A pushrod along the tail boom has to move the tail rotor's pitch ring along its shaft, by about 9 mm. Design the lever between them; 40 a year.

Datum is the middle of the lever's upright pivot, with x forward and y toward the gearbox. Two brackets carry the pivot, with outer faces at z = ±21, front edges at x = 5.1 and 4 mm shoulder screws that leave 4 mm under their heads. The rotor shaft's axis crosses at x = −24. The pitch ring has two 5 mm balls on opposite studs at z = ±23. It must be pushed at both so that it can't cock, and nothing else stops it from turning. The pushrod's ball is at x = 0, y = 20, below the lower bracket, on an M3 screw. Between the brackets, screw heads on the gearbox come to y = 7.5.

The servo can stall at 290 N in the rod. The lever swings by up to 13 degrees.

Pushing at two opposite balls calls for a fork, milled in one piece from 6061 aluminium so that both prongs move together. The prongs are 3.8 mm thick and lie just outside the brackets, 42.2 mm apart. A 5 mm web joins them ahead of the pivot. It is 8.4 mm wide, so at full swing its corner reaches y = 6.9 and clears the screw heads.

The lower eye is a round 5.1 mm hole at x = −24.5, half a millimetre beyond the shaft, so that its arc runs to both sides of the shaft's line. This eye also keeps the ring from turning. The upper ball then shifts the opposite way, and its eye is a slot with 1.8 mm of travel.

The 20 mm arm grows from the lower prong. A stalled servo gives 290 × 20 = 5.8 N m, at most 146 MPa beside the 4.02 mm pivot hole.

The model, in CadQuery:

```python
"""Bellcrank. A fork, drawn about the middle of its pivot. It pushes the pitch ring by two opposite studs, so that the ring can't cock."""

import cadquery as cq

SMALL_BALL = (5, 2, 5)
CASE_R = 18
CRANK_X, CRANK_ARM, CRANK_T, CRANK_W, CRANK_WEB, BRACKET_T = 24, 20, 3.8, 8.4, (7.5, 12.5), 3

CRANK_DROP = CASE_R + BRACKET_T + 0.1  # the top of the bellcrank's lower prong, under the pivot's middle
CRANK_EYE = SMALL_BALL[0] + 0.1
CRANK_REACH, CRANK_SLOT = CRANK_X + 0.5, (CRANK_X + 0.2, 1.8)  # the lower eye's arc straddles the shaft; the upper slot's middle and length


def prong(z, height):
    """The prong's outline, round at the eye and square at the web, raised from z."""
    r = CRANK_W / 2
    return (
        cq.Workplane("XY", origin=(0, 0, z))
        .moveTo(CRANK_WEB[1], -r)
        .lineTo(CRANK_WEB[1], r)
        .lineTo(-CRANK_X - 1, r)
        .threePointArc((-CRANK_X - 1 - r, 0), (-CRANK_X - 1, -r))
        .close()
        .extrude(height)
    )


bottom = -CRANK_DROP - CRANK_T

arm = (
    cq.Workplane("XY", origin=(0, 0, bottom))
    .moveTo(-CRANK_W / 2, 0)
    .lineTo(-CRANK_W / 2, CRANK_ARM)
    .threePointArc((0, CRANK_ARM + CRANK_W / 2), (CRANK_W / 2, CRANK_ARM))
    .lineTo(CRANK_W / 2, 0)
    .close()
    .extrude(CRANK_T)
)

# the lower prong and its arm, with the inside corners rounded for the cutter
lower = (
    prong(bottom, CRANK_T)
    .union(arm)
    .edges("|Z")
    .edges(cq.selectors.BoxSelector((-CRANK_W, CRANK_W / 2 - 0.1, bottom - 1), (CRANK_W, CRANK_W / 2 + 0.1, 0)))
    .fillet(5.2)
)

gap = cq.Workplane("XY").box(
    2 * CRANK_X + CRANK_WEB[0], 2 * CRANK_W, 2 * CRANK_DROP
).translate(((CRANK_WEB[0] - 2 * CRANK_X) / 2, 0, 0))

pivot = cq.Workplane("XY").circle(4.02 / 2).extrude(2 * CRANK_DROP, both=True)
lower_eye = cq.Workplane("XY").center(-CRANK_REACH, 0).circle(CRANK_EYE / 2).extrude(-2 * CRANK_DROP)
upper_slot = (
    cq.Workplane("XY")
    .center(-CRANK_SLOT[0], 0)
    .slot2D(CRANK_SLOT[1] + CRANK_EYE, CRANK_EYE)
    .extrude(2 * CRANK_DROP)
)
arm_hole = cq.Workplane("XY").center(0, CRANK_ARM).circle(3 / 2).extrude(-2 * CRANK_DROP)

crank = (
    prong(bottom, 2 * (CRANK_DROP + CRANK_T))
    .cut(gap)
    .union(lower)
    .cut(pivot)
    .cut(lower_eye)
    .cut(upper_slot)
    .cut(arm_hole)
)

result = crank
```
